A vibrating plate closes the concrete behind a levelling robot's scraper. The middle of the vibrator's feet is the datum. The vibrator shakes with 1 kN at 50 Hz and is held by M8 screws on a rectangle 92 mm along the travel and 56 mm across. A stiffening frame on top, 12 mm thick under the vibrator's feet, is fixed by M6 screws in two rows, 51.5 mm ahead and behind, at 130, 210, 290, 370 and 442 mm each side. It carries the plate's hangers at 410 mm each side, whose front M8 screws' tips come through 46.5 mm ahead. Two clamping bars below the vibrator's feet each need six M6 side screws, 40 mm apart and 17 mm below the frame. The scraper clears 1,980 mm; end caps 3 mm thick must fit within that. Ahead there are 110 mm of room. Wet concrete slides under it and falls on it. 120 a year.

The section is the same along nearly 2 m, and 120 a year is about 237 m of it, so an own extrusion in 6063-T6 pays. It also avoids long welds, which shaking would crack.

The bar is 1,974 mm long, 174 mm wide and 62 mm high. A 4 mm sole and a 3 mm floor form closed cells, with two 5 mm ribs above for stiffness. With the frame screwed on and its trough full of concrete I estimate a first bending frequency of 77 Hz, clear of the 50 Hz drive; this is to be tested. The sole's front half rises 3.5° to a turned-up nose, so the plate rides over the concrete instead of digging in.

Each rib has an inward flange, 25 × 10 mm, which takes ten of the frame's twenty M6 threads. Beyond the frame the flanges taper away between 455 and 850 mm, so stiffness doesn't end in a step. The ribs have six 6.6 mm holes each for the clamping bars.

CAD program (build123d, mm):

```python
"""Plate. Only its end caps are welded on. With the frame screwed on and its trough full of concrete, its first bending mode is still one and a half times the vibrator's speed.
The middle of the vibrator's feet lies at x = 503.5, y = 0, z = -188, which is 12 above the plate's top; x runs backward, against the travel."""

from math import acos, radians, sin, tan
from build123d import *

LINK_Y = 410
PLATE_HALF = 987
PLATE_NOSE = 398
PLATE_CHIN = 424
PLATE_RIB = 435
PLATE_HEEL = 572
PLATE_SOLE, PLATE_LIP, PLATE_FLOOR, PLATE_TOP, PLATE_WALL = -262, -234, -232, -200, 5
PLATE_ATTACK, FLANGE_W, FLANGE_T, FLANGE_END = 3.5, 25, 10, 850  # the sole's front half rises toward the nose; the ribs' flanges run out in a long taper
TROUGH_U, TROUGH_HALF = (PLATE_RIB + PLATE_HEEL) / 2, (PLATE_HEEL - PLATE_RIB) / 2 - PLATE_WALL
FRAME_HALF = 455
FRAME_SCREWS = [(u, s * y) for u in (452, 555) for s in (-1, 1) for y in (130, 210, 290, 370, 442)]
MOUNT_U = (457, 527)
VIBRATOR_FEET = (92, 56)
CLEAT_SCREWS = [(y, PLATE_TOP - 17) for y in range(-100, 101, 40)]
CLEARANCE = {3: 3.4, 4: 4.5, 5: 5.5, 6: 6.6, 8: 9, 10: 11}
DOWN = (Align.CENTER, Align.CENTER, Align.MAX)
CUT = Mode.SUBTRACT
BOTH = (-1, 1)


def outline(*corners, bevel=False):
    """A closed outline through (x, y); a third number rounds that corner, or bevels it."""
    points, edges, cuts = [Vector(*c[:2]) for c in corners], [], []
    for before, point, after, corner in zip(points[-1:] + points, points, points[1:] + points[:1], corners):
        a, b, size = (before - point).normalized(), (after - point).normalized(), (*corner, 0)[2]
        half = acos(max(a.dot(b), -1)) / 2
        reach = size if bevel else size / tan(half)
        cuts.append((point + a * reach, point + b * reach))
        if size:
            edges.append(Edge.make_line(*cuts[-1]) if bevel else Edge.make_three_point_arc(cuts[-1][0], point + (a + b).normalized() * (size / sin(half) - size), cuts[-1][1]))
    edges += [Edge.make_line(p[1], q[0]) for p, q in zip(cuts, cuts[1:] + cuts[:1]) if (p[1] - q[0]).length > 1e-6]
    with BuildSketch() as sketch:
        make_face(edges)
    return sketch.sketch


def grid_of(a, b, centre=(0, 0)):
    return [(centre[0] + i * a / 2, centre[1] + j * b / 2) for i in BOTH for j in BOTH]


def holes(d, points, plane=Plane.XY, depth=None):
    """Holes square to the plane: right through, or so deep below it."""
    with Locations(*[plane.location * Pos(*p) for p in points]):
        Cylinder(d / 2, depth or 2500, align=DOWN if depth else (Align.CENTER,) * 3, mode=CUT)


def sole(u):
    return PLATE_SOLE + max(TROUGH_U - u, 0) * tan(radians(PLATE_ATTACK))


def flange_section(s):
    """The flange of the front rib (-1) or the rear one (1), from its top down to the trough's floor."""
    wall, tip = TROUGH_U + s * TROUGH_HALF, TROUGH_U + s * (TROUGH_HALF - FLANGE_W)
    return [(tip, PLATE_TOP, 1), (tip, PLATE_TOP - FLANGE_T, 1), (wall, PLATE_TOP - FLANGE_T, 1), (wall, PLATE_FLOOR, 2)]


PLATE_HULL = [(PLATE_NOSE, PLATE_LIP, 2), (PLATE_NOSE, PLATE_LIP - 6, 2), (PLATE_CHIN, sole(PLATE_CHIN), 10), (TROUGH_U, PLATE_SOLE, 100), (PLATE_HEEL, PLATE_SOLE, 2)]
PLATE_SECTION = [*PLATE_HULL, (PLATE_HEEL, PLATE_TOP, 1), *flange_section(1), *flange_section(-1)[::-1], (PLATE_RIB, PLATE_TOP, 1), (PLATE_RIB, PLATE_LIP + 4, 2)]
PLATE_VOIDS = [[(PLATE_NOSE + 6, PLATE_LIP - 5, 1), (PLATE_CHIN + 1, sole(PLATE_CHIN) + 4, 4), (PLATE_RIB, sole(PLATE_RIB) + 4, 2), (PLATE_RIB, PLATE_LIP - 1, 2)]] + [
    [(a, sole(a) + 4, 2), (b, sole(b) + 4, 2), (b, PLATE_FLOOR - 3, 2), (a, PLATE_FLOOR - 3, 2)] for a, b in ((TROUGH_U - TROUGH_HALF, TROUGH_U - 2), (TROUGH_U + 2, TROUGH_U + TROUGH_HALF))]


def plate_extrusion():
    with BuildPart() as piece:
        with BuildSketch(Plane.XZ):
            add(outline(*PLATE_SECTION))
            for void in PLATE_VOIDS:
                add(outline(*void), mode=CUT)
        extrude(amount=PLATE_HALF, both=True)
    return piece.part


taper = [(TROUGH_HALF - FLANGE_W, FRAME_HALF), (TROUGH_HALF, FLANGE_END), (TROUGH_HALF, PLATE_HALF + 1)]
with BuildPart() as piece:
    add(plate_extrusion())
    with BuildSketch(Plane.XY.offset(PLATE_TOP)):
        add(outline(*[(TROUGH_U + u, y) for u, y in taper], *[(TROUGH_U - u, y) for u, y in taper[::-1]]))
        mirror(about=Plane.XZ)
    extrude(amount=-FLANGE_T - 2, mode=CUT)
    holes(6, FRAME_SCREWS, Plane.XY.offset(PLATE_TOP), FLANGE_T)
    holes(CLEARANCE[8], grid_of(*VIBRATOR_FEET, (TROUGH_U, 0)) + [(MOUNT_U[0], s * LINK_Y) for s in BOTH], Plane.XY.offset(PLATE_TOP), FLANGE_T)
    holes(CLEARANCE[6], CLEAT_SCREWS, Plane.YZ)

result = piece.part
```
